Between the pan output and the tilting cradle of a remote camera head, this housing holds the tilt drive; 20 are needed yearly, for outdoor use. Measure from the tilt axis and the head's centre plane. The gear's mounting face lies 18 mm toward the cradle: a Ø63 pilot points that way, and behind it are a Ø79 flange for six M4 screws on a 71 mm circle, and a motor with a Ø74 board. The cradle's cheek turns 41 mm from the centre plane. The housing's face toward it holds a Ø6 stop pin, 11 mm deep and 36 mm behind the axis, and a Ø4 Hall switch, 43.5 mm below the axis, whose lead runs to the board. On the other side a cap of bore Ø94 covers the motor's tail and seals on a 90 × 2 O-ring; three M3 screws hold it, 4 mm from its mouth. Below, the housing plugs into a pocket 58 × 64 mm, 14.5 deep with R7 corners, whose rim is 69 mm under the axis. An M6 screw passes through each of the pocket's front and rear walls, 7 mm under the rim. A cable socket with M20 × 1 thread feeds the board. The drive's peak torque is 50 N m, and the camera weighs 12 kg.

Gear seat and foot have to stay square to each other, so I make them in one piece. A casting would need a pattern and the same machining afterwards; at 20 a year I mill a block of 6061 in three set-ups on a five-axis machine.

The gear goes in from the motor's side, through a Ø80 bore, and bears on an inner flange with a Ø63 hole for its pilot. The barrel outside is Ø100, which leaves 10 mm walls, and 80 mm wide, so its face clears the cheek by 1 mm. A 12 mm rim at the other end carries the O-ring groove and the cap.

A neck with flat faces tangent to the barrel leads down to a tenon 57.9 × 63.9 mm and 14 high, with R8 corners and a 1 mm lead-in. Threads in both ends of the tenon let screws clamp it. The 50 N m is then a couple of about 860 N over its 58 mm. A Ø32 way through the neck meets the M20 × 1 hole and takes the cable up to the board. A ribbed plug shuts its lower end. A Ø20 window leads into it from the neck's front, under a plate with four M3 screws 38 × 28 mm apart.

The part in CadQuery (millimetres):

```python
"""Tilt housing, drawn with z along the tilt axis, toward the cradle's cheek, and y up. z = 0 is the head's centre plane."""

import math
import cadquery as cq

PITCH = {2.5: 0.45, 3: 0.5, 4: 0.7, 5: 0.8, 6: 1, 8: 1.25, 10: 1.5}  # ISO 261 coarse threads
LEAD = 0.5  # lead-in chamfer of bores and shaft ends
GEAR_PILOT = 63
GEAR_PCD = 71
GEAR_FRONT = -2
GEAR_SEAT = -24
DRIVE_BORE = 80
INDEX_R = 43.5
INDEX_HOLE = 4.2
STOP_PIN_D = 6
STOP_PIN_IN = 11
STOP_PIN_R = 36
RISER_TOP = 343
BLOCK_Z = RISER_TOP + 1
BLOCK_H = 27
TENON_L, TENON_W, TENON_H, TENON_LEAD = 58, 64, 14, 1
TILT_Z, BARREL_D, BARREL_W, NECK_L = 440, 100, 80, 74
NECK_Z = BLOCK_Z + BLOCK_H - TILT_Z
TILT_FACE = -BARREL_W / 2 + GEAR_FRONT
RIM_D = 94
RIM_H = 12
CAP_SCREW = 4
NECK_BORE, NECK_SOCKET_Z = 32, -55
NECK_COVER_SCREWS = (38, 28)
NECK_COVER_DOWN = 32
NECK_WINDOW, NECK_WINDOW_DOWN = 20, 6  # under the neck's cover plate, into the cable way
HEAD_THREAD = 20


def revolved(points):
    """The solid turned about z from (radius, z) corners."""
    return cq.Workplane("XZ").polyline(points).close().revolve(360, (0, 0, 0), (0, 1, 0))


def tapped(d, depth):
    """A blind tapped hole, down from the origin. Threads stand at their major diameter."""
    core = round(d - PITCH[d], 2)
    drilled_to = depth + 3 * PITCH[d]
    return revolved([(0, 0), (d / 2, 0), (d / 2, -depth), (core / 2, -depth), (core / 2, -drilled_to), (0, -drilled_to - 0.3 * core)]).val()


BARREL_R, HALF_BARREL, RIM_R = BARREL_D / 2, BARREL_W / 2, (RIM_D - 0.06) / 2
NECK_ANGLE = math.atan2(NECK_Z, NECK_L / 2) + math.acos(BARREL_R / math.hypot(NECK_Z, NECK_L / 2))  # the way that the neck's front face looks
COS, SIN = math.cos(NECK_ANGLE), math.sin(NECK_ANGLE)
NECK_SOCKET = (-(BARREL_R - NECK_SOCKET_Z * SIN) / COS, NECK_SOCKET_Z, 0)
NECK_BACK = (-COS, SIN, 0)
GEAR_SEAT_Z, TENON_END = -TILT_FACE + GEAR_SEAT, NECK_Z - TENON_H
SEAL_AT, SEAL_W, SEAL_ROOT = 8.5, 2.6, 90.8  # groove of the O-ring 90 x 2, from the barrel's face
CAP_SCREW_ANGLE = 50
NECK_FRONT = cq.Plane(
    origin=(BARREL_R * COS + NECK_COVER_DOWN * SIN, BARREL_R * SIN - NECK_COVER_DOWN * COS, 0),
    xDir=(-SIN, COS, 0),
    normal=(COS, SIN, 0),
)

# barrel and neck
tangent = (BARREL_R * COS, BARREL_R * SIN)
part = (
    cq.Workplane("XY")
    .moveTo(NECK_L / 2, NECK_Z)
    .lineTo(*tangent)
    .threePointArc((0, BARREL_R), (-tangent[0], tangent[1]))
    .lineTo(-NECK_L / 2, NECK_Z)
    .close()
    .extrude(HALF_BARREL, both=True)
)

# tenon
tenon = (
    cq.Workplane("XY", origin=(0, TENON_END, 0))
    .box(TENON_L - 0.1, TENON_H, TENON_W - 0.1, centered=(True, False, True))
    .edges("|Y")
    .fillet(8)
    .faces("<Y")
    .edges()
    .chamfer(TENON_LEAD)
)
part = part.union(tenon)

# rim with the seal's groove
rim = [(0, 0), (RIM_R, 0), (RIM_R, SEAL_AT - SEAL_W / 2), (SEAL_ROOT / 2, SEAL_AT - SEAL_W / 2), (SEAL_ROOT / 2, SEAL_AT + SEAL_W / 2), (RIM_R, SEAL_AT + SEAL_W / 2),
       (RIM_R, RIM_H - LEAD), (RIM_R - LEAD, RIM_H), (0, RIM_H)]
part = part.union(revolved([(r, -HALF_BARREL - z) for r, z in rim]))

# gear pilot and drive bore
part = part.cut(revolved([(0, HALF_BARREL), (GEAR_PILOT / 2, HALF_BARREL), (GEAR_PILOT / 2, GEAR_SEAT_Z), (DRIVE_BORE / 2, GEAR_SEAT_Z),
                          (DRIVE_BORE / 2, -HALF_BARREL - RIM_H), (0, -HALF_BARREL - RIM_H)]))

# cable way up the neck
part = part.cut(cq.Workplane("XZ", origin=(0, TENON_END, 0)).circle(NECK_BORE / 2).extrude(TENON_END + 32))

# gear bolts
gear_bolt = tapped(4, 9)
part = part.cut(
    cq.Workplane(cq.Plane(origin=(0, 0, GEAR_SEAT_Z), xDir=(1, 0, 0), normal=(0, 0, -1)))
    .polarArray(GEAR_PCD / 2, 30, 360, 6)
    .eachpoint(lambda loc: gear_bolt.moved(loc), useLocalCoordinates=True)
)

# stop pin's seat, 1 mm deeper than what goes into it
pin_r, pin_depth = STOP_PIN_D / 2, STOP_PIN_IN + 1
pin_seat = revolved([(0, 0), (pin_r + LEAD, 0), (pin_r, -LEAD), (pin_r, -pin_depth), (0, -pin_depth - 0.3 * STOP_PIN_D)])
part = part.cut(pin_seat.translate((-STOP_PIN_R, 0, HALF_BARREL)))

# index hole
part = part.cut(
    cq.Workplane("XY", origin=(0, -INDEX_R, HALF_BARREL))
    .circle(INDEX_HOLE / 2)
    .extrude(-(HALF_BARREL - NECK_BORE / 2 + 1))
)

# window and cover screws in the neck's front
part = part.cut(cq.Workplane(NECK_FRONT).center(-NECK_WINDOW_DOWN, 0).circle(NECK_WINDOW / 2).extrude(-36))
cover_screw = tapped(3, 5.5)
part = part.cut(
    cq.Workplane(NECK_FRONT)
    .rarray(*NECK_COVER_SCREWS, 2, 2)
    .eachpoint(lambda loc: cover_screw.moved(loc), useLocalCoordinates=True)
)

# tenon screws
for side in (-1, 1):
    part = part.cut(
        cq.Workplane("YZ", origin=(side * TENON_L / 2, NECK_Z - TENON_H / 2, 0))
        .circle(6 / 2)
        .extrude(-side * ((TENON_L - NECK_BORE) / 2 + 1))
    )

# the head's socket in the neck's back
part = part.cut(
    cq.Workplane(cq.Plane(origin=NECK_SOCKET, xDir=(0, 0, 1), normal=NECK_BACK))
    .circle(HEAD_THREAD / 2)
    .extrude(-30)
)

# cap screws round the rim
cap_screw = tapped(3, 3.8)  # blind, since they lie outside the seal
for k in range(3):
    a = math.radians(CAP_SCREW_ANGLE + 120 * k)
    seat = cq.Plane(
        origin=(RIM_D / 2 * math.cos(a), RIM_D / 2 * math.sin(a), -HALF_BARREL - CAP_SCREW),
        xDir=(0, 0, 1),
        normal=(math.cos(a), math.sin(a), 0),
    )
    part = part.cut(cq.Workplane(obj=cap_screw.moved(seat.location)))

result = part
```
